One side wall of a robot's cabinet carries the slides and motors of two powered drawers. Datum: cabinet floor and front edge of the wall; mm.
- Two uprights outside it: M4 screws 94 and 239 back, at heights 35, 220, 272 and 457. The uprights are 530 tall; keep within 295 of the front edge.
- Slides inside: M4 at 37, 165 and 261 back, heights 88 and 325.
- Pinions, 33 across, enter from outside 42 back, at heights 139 and 376, and are set up or down by 1.5. From each pinion, its motor plate's M4 screws lie 6 behind and 109 above, 21 ahead and 47 above, and 21 ahead and 25 below. The plate lies outside the wall, and its screws are driven from outside.
- Between wall and drawer are 13, up to heights 121.1 and 358.1, where the drawers' sides end. Above, the bins keep 18 from the wall, and 14.6 at their rims, which begin at heights 225.9 and 492.9. With a drawer out, its back plate stands 12 ahead of the front edge and 21 from the wall. The pinions' hubs end 12.5 from the wall. Racks run beside the drawers, with tops at heights 125.6 and 362.6. Fingers must not reach a pinion from the front.
- Load per slide: 110 N, 210 ahead of the front edge.
- 1,000 a year.

The wall is a flat plate full of holes, with a guard at its front edge. I laser-cut it from 2.28 mm aluminium and bend the guards from the same sheet.

Eight screws tie it to both uprights, so it also braces the frame against racking. With a drawer out, the front slide screw carries 110 × (210 + 261) / 224 = 230 N. Slides, motor plates and pinion covers fix to press nuts in 5.4 mm holes, since loose nuts would be hard to hold behind a closed wall.

A window of 41 × 59 mm at each drive lets the pinion through. It leaves 2 mm under the pinion, enough for the 1.5 mm of setting.

Ahead of each pinion a lip 128 mm tall turns inward by 13 mm and stops a finger that comes straight in. It begins 2.5 mm above the rack, so the rack passes below it. Notches 3 mm longer at each end free the bend.

The lip alone doesn't keep fingers out. With the drawer out, √((21 − 13)² + 12²) = 14 mm stay open between lip and back plate, and a 12 mm finger bent round the lip would reach the pinion. So each pinion gets a cover on the drawer's side too, screwed to the wall: 1.5 mm sheet with its inner face 14 mm from the wall, from the lip to 70 mm back, closed at top and back. It clears the hub by 1.5 mm and the bin by 2.5 mm, and ends at heights 196 and 433, below the bins' rims. Its back begins level with the lip's foot, over the rack. Its face reaches lower, to 2.5 mm above the drawer's side, where 7 mm would otherwise stay open.

Two M4 × 6 screws hold each cover by a foot behind it. Their nuts sit 77 mm back, at heights 140 and 184, and 377 and 421. Outside the wall only the strip from 70 to 84 mm back is free there, between motor plate and upright. The covers are a piece of their own, which I ask of the drives' designer in these sizes, and they go on before the drawers.

Below, a cover stays open for the rack. With the drawer out the rack ends 46 mm back, and behind it the pinion's lowest teeth are bare. They lie 6 + 46 = 52 mm past the middle of the gap at the lip. A finger gets that far: behind a slot of 12 to 20 mm, ISO 13857 asks for 120 mm. So the gap must be closed too. I ask the drawers' designer for a return on each back plate, bent 25 mm backward from its edge on the pinion's side, above the drawer's side. With the drawer out it ends 25 − 12 = 13 mm behind the front edge, and leaves 21 − 15.5 = 5.5 mm beside the cover, too narrow for a finger.

Neither covers nor returns are in the model yet. Until both are fitted, fingers can reach the pinions, and the drawers mustn't run under power.

CAD program (CadQuery, mm):

```python
"""Drive wall. A lip is bent inward ahead of each pinion, and stops a finger that comes straight in. A cover, screwed on behind it, and a return on the drawer's back plate stop a bent one.

The wall's inside lies on z = 0 and its front edge at x = -139; y = 0 is the ground, 299.9 below the cabinet floor."""

import cadquery as cq

STEEL_PLATE = 4.76
THICK = 3.04
SHEET = 2.28
BAR = 19.05
M4_CLEAR = 4.5
PRESS_NUTS = {3: (4.2, 6.3, 1.5), 4: (5.4, 7.9, 2), 6: (8.7, 11, 4)}  # thread: hole, body, height
CASTOR_H = 70
PLATE_Z = CASTOR_H + BAR
PLATE_TOP = PLATE_Z + STEEL_PLATE
POST_L = 185
DECK_Z = PLATE_TOP + POST_L
DECK_TOP = DECK_Z + THICK
SPACER_L = 15
FLOOR_Z = DECK_TOP + SPACER_L
FLOOR_TOP = FLOOR_Z + THICK
UPRIGHT_L, UPRIGHT_YS, UPRIGHT_TAP_Z = 530, (-45, 100), (335, 520, 572, 757)
WALL_FRONT = -139
WALL_BACK = 150
DRAWER_ZS = (366, 603)
SLIDE_UP = 22
CABINET_RAIL_HOLES = (37, 165, 261)
PINION_Y = -97
PINION_UP = 73
GUARD_UP, GUARD_IN, RELIEF = (62, 190), 13, 3
MOTOR_BOX = (58, 40, 33)
MOTOR_END = 18
MOTOR_MID = MOTOR_END - MOTOR_BOX[0] / 2
MOTOR_PLATE_HOLES = [(-109, -6), (-47, 21), (25, 21)]
PINION_COVER_SCREWS = [(77, 74), (77, 118)]  # back from the front edge, up from the drawer; their nuts sit between motor plate and upright


def holes(points, d):
    """Cutters for round holes through the sheet."""
    return cq.Workplane("XY").pushPoints(points).circle(d / 2).extrude(SHEET)


def rounded_plate(at, width, height, radius):
    """A piece of sheet on z = 0 with rounded corners. at: its middle."""
    return (
        cq.Workplane("XY", origin=(*at, 0))
        .rect(width, height)
        .extrude(SHEET)
        .edges("|Z")
        .fillet(radius)
    )


def flange(y, width, t):
    """The lip bent inward from the wall's front edge; the inside radius is t. y: its middle."""
    return (
        cq.Workplane("XZ", origin=(WALL_FRONT, y, 0))
        .moveTo(3 * t, t)
        .lineTo(2 * t, t)
        .tangentArcPoint((0, -t), relative=False)
        .lineTo(0, -GUARD_IN)
        .lineTo(t, -GUARD_IN)
        .lineTo(t, -t)
        .tangentArcPoint((2 * t, 0), relative=False)
        .lineTo(3 * t, 0)
        .close()
        .extrude(width / 2, both=True)
    )


NUT_HOLE = PRESS_NUTS[4][0]
RAIL_SCREWS = [(WALL_FRONT + back, z + SLIDE_UP) for z in DRAWER_ZS for back in CABINET_RAIL_HOLES]


def wall_outline():
    """x runs back along the robot, y up."""
    middle = ((WALL_FRONT + WALL_BACK) / 2, FLOOR_TOP + UPRIGHT_L / 2)
    return (
        rounded_plate(middle, WALL_BACK - WALL_FRONT, UPRIGHT_L - 2, 4)
        .cut(holes([(y, z) for y in UPRIGHT_YS for z in UPRIGHT_TAP_Z], M4_CLEAR))
        .cut(holes(RAIL_SCREWS, NUT_HOLE))
    )


low, high = GUARD_UP
part = wall_outline()
for z in DRAWER_ZS:
    pinion = (PINION_Y, z + PINION_UP - MOTOR_MID)  # the pinion passes here
    guard_y = z + (low + high) / 2
    notch = (
        cq.Workplane("XY", origin=(WALL_FRONT, guard_y, 0))
        .rect(4 * SHEET, high - low + 2 * RELIEF)
        .extrude(SHEET)
    )
    part = (
        part.cut(rounded_plate(pinion, MOTOR_BOX[1] + 1, MOTOR_BOX[0] + 1, 3))
        .cut(holes([(PINION_Y - y, z + PINION_UP - x) for x, y in MOTOR_PLATE_HOLES], NUT_HOLE))
        .cut(holes([(WALL_FRONT + back, z + up) for back, up in PINION_COVER_SCREWS], NUT_HOLE))
        .cut(notch)
        .union(flange(guard_y, high - low, SHEET))
    )

result = part
```
